A keychain pendant shows a round picture under a glass dome. This part holds both, and hangs the pendant on the hook of a clasp.

Datum: centre of the picture, on its underside.
- Picture: paper disc, 24.6 mm across and 0.3 mm thick, glued down.
- Glass: 25.0 mm across, flat back glued to the picture, 6 mm high at the centre, edge upright for its lowest 1 mm, then rounded into the dome. It must be centred and its edge guarded.
- Hook: lies parallel to the picture. From tip to crown its bar is 1.4 to 1.9 mm wide and 2.2 mm thick; the crown's inner radius is 4.2 mm. The pendant must slide along the bar, swing on it and come off over the tip.
- Pull: 50 N, in the picture's plane, away from its centre.
- Pocket wear, sweat and rain; silver look.
- 200,000 a year.

Cup and hanging loop are one zinc die casting, plated with nickel and a silver flash, then lacquered. Nothing has to be soldered on. The die parts through the loop's middle, and a slide cores its hole.

The recess is 25.4 mm across, 0.2 mm a side round the glass, and 2.2 mm deep. With the 0.3 mm picture beneath, the rim covers 1.9 mm of the glass's edge. The floor is 1.4 mm thick, with four grooves 0.15 mm deep to key the glue. The rim is about 1 mm thick.

The loop's hole is 3.8 mm high and 5.5 mm long, so the 2.2 mm bar runs through it loosely round the crown. The loop is 5.6 mm wide at its end and narrows to about 2.5 mm at the rim. That neck has some 6 mm² of metal: 50 / 6 = 8 MPa. The hole's edges are rounded by 0.2 mm.

The part in CadQuery (millimetres):

```python
"""Bezel tray. Origin in the middle of its back, 1.4 mm below the picture's underside; glass toward +z, loop toward +x."""

from math import acos, cos, radians, sin, tan
import cadquery as cq

DRAFT = 2  # die-cast walls
CORE_DRAFT = 1  # slides and pins
GLASS_D = 25
TRAY_D, TRAY_H, TRAY_EDGE = 27.5, 3.6, 0.3
RECESS_D = GLASS_D + 0.4  # seat for the stock 25 mm cabochon
FLOOR = 1.4
KEY_RINGS, KEY_PITCH, KEY_W, KEY_DEPTH = 4, 2.5, 0.6, 0.15  # grooves that key the glue
BAIL_X, BAIL_Z, BAIL_R = 19, 2, 3  # centre and radius of the bail's round end
BAIL_W, BAIL_WAIST_W, BAIL_ROOT_W, BAIL_ROOT_H = 5.6, 4.9, 1.8, 2
BAIL_CROWN, BAIL_EDGE, BAIL_BLEND = 0.45, 0.2, 0.4
BAIL_HOLE_R, BAIL_TIP_R, BAIL_TIP_X = 1.9, 0.7, 16.1


def teardrop(y, x, r, tip_x, tip_r):
    """Two circles on the x axis and their tangents."""
    lean = acos((tip_r - r) / (x - tip_x))
    c, s = cos(lean), sin(lean)
    return (
        cq.Workplane("XZ", origin=(0, y, 0))
        .moveTo(x + r * c, r * s)
        .threePointArc((x + r, 0), (x + r * c, -r * s))
        .lineTo(tip_x + tip_r * c, -tip_r * s)
        .threePointArc((tip_x - tip_r, 0), (tip_x + tip_r * c, tip_r * s))
        .close()
        .val()
    )


def bail_core(reach):
    """The hole through the bail, drafted toward -y, to reach in front of its middle."""
    grow = reach * tan(radians(CORE_DRAFT))
    sections = [
        teardrop(y, BAIL_X, BAIL_HOLE_R + more, BAIL_TIP_X, BAIL_TIP_R + more)
        for y, more in ((-reach, grow), (BAIL_W, -BAIL_W * tan(radians(CORE_DRAFT))))
    ]
    return cq.Workplane(obj=cq.Solid.makeLoft(sections))


root, end = RECESS_D / 2 + 0.3, BAIL_X + BAIL_R + 0.2
sections = [
    teardrop(y, BAIL_X, BAIL_R - sink, root, BAIL_ROOT_H / 2 - sink)
    for y, sink in ((-BAIL_W / 2 - 0.1, BAIL_CROWN), (0, 0), (BAIL_W / 2 + 0.1, BAIL_CROWN))
]
waist = (
    cq.Workplane("XY")
    .moveTo(root, BAIL_ROOT_W / 2)
    .threePointArc(((root + end) / 2, BAIL_WAIST_W / 2), (end, BAIL_W / 2))
    .lineTo(end, -BAIL_W / 2)
    .threePointArc(((root + end) / 2, -BAIL_WAIST_W / 2), (root, -BAIL_ROOT_W / 2))
    .close()
    .extrude(BAIL_R + 1, both=True)
)
bail = cq.Workplane(obj=cq.Solid.makeLoft(sections)).intersect(waist).cut(bail_core(BAIL_W))
cheeks = bail.faces().filter(lambda f: len(f.innerWires()) == 1)
bail = cheeks.edges().filter(lambda e: e.Center().x > root + 0.1).fillet(BAIL_EDGE)

slope = tan(radians(DRAFT))
keys = []
for k in reversed(range(KEY_RINGS)):
    x = KEY_PITCH * (k + 1)
    keys += [(x + KEY_W / 2, FLOOR), (x, FLOOR - KEY_DEPTH), (x - KEY_W / 2, FLOOR)]
section = (
    cq.Sketch()
    .polygon([
        (0, 0), (TRAY_D / 2 - BAIL_Z * slope, 0), (TRAY_D / 2, BAIL_Z), (TRAY_D / 2 - (TRAY_H - BAIL_Z) * slope, TRAY_H),
        (RECESS_D / 2 + (TRAY_H - FLOOR) * slope, TRAY_H), (RECESS_D / 2, FLOOR), *keys, (0, FLOOR), (0, 0),
    ])
    .vertices()
    .filter(lambda v: v.X > RECESS_D / 2 - 0.1 and abs(v.Y - BAIL_Z) > 0.1)
    .fillet(TRAY_EDGE)
    .reset()
)
tray = (
    cq.Workplane("XZ")
    .placeSketch(section)
    .revolve(360, (0, 0, 0), (0, 1, 0))
    .union(bail.translate((0, 0, BAIL_Z)))
)

# the seam where the bail meets the tray's wall
bail_foot = cq.selectors.BoxSelector(
    (root, -BAIL_ROOT_W, TRAY_EDGE), (TRAY_D / 2, BAIL_ROOT_W, TRAY_H - TRAY_EDGE / 2)
)
foot_edges = tray.edges("not %LINE").edges(bail_foot).vals()
result = cq.Workplane(obj=tray.solids().val().fillet(BAIL_BLEND, foot_edges))
```
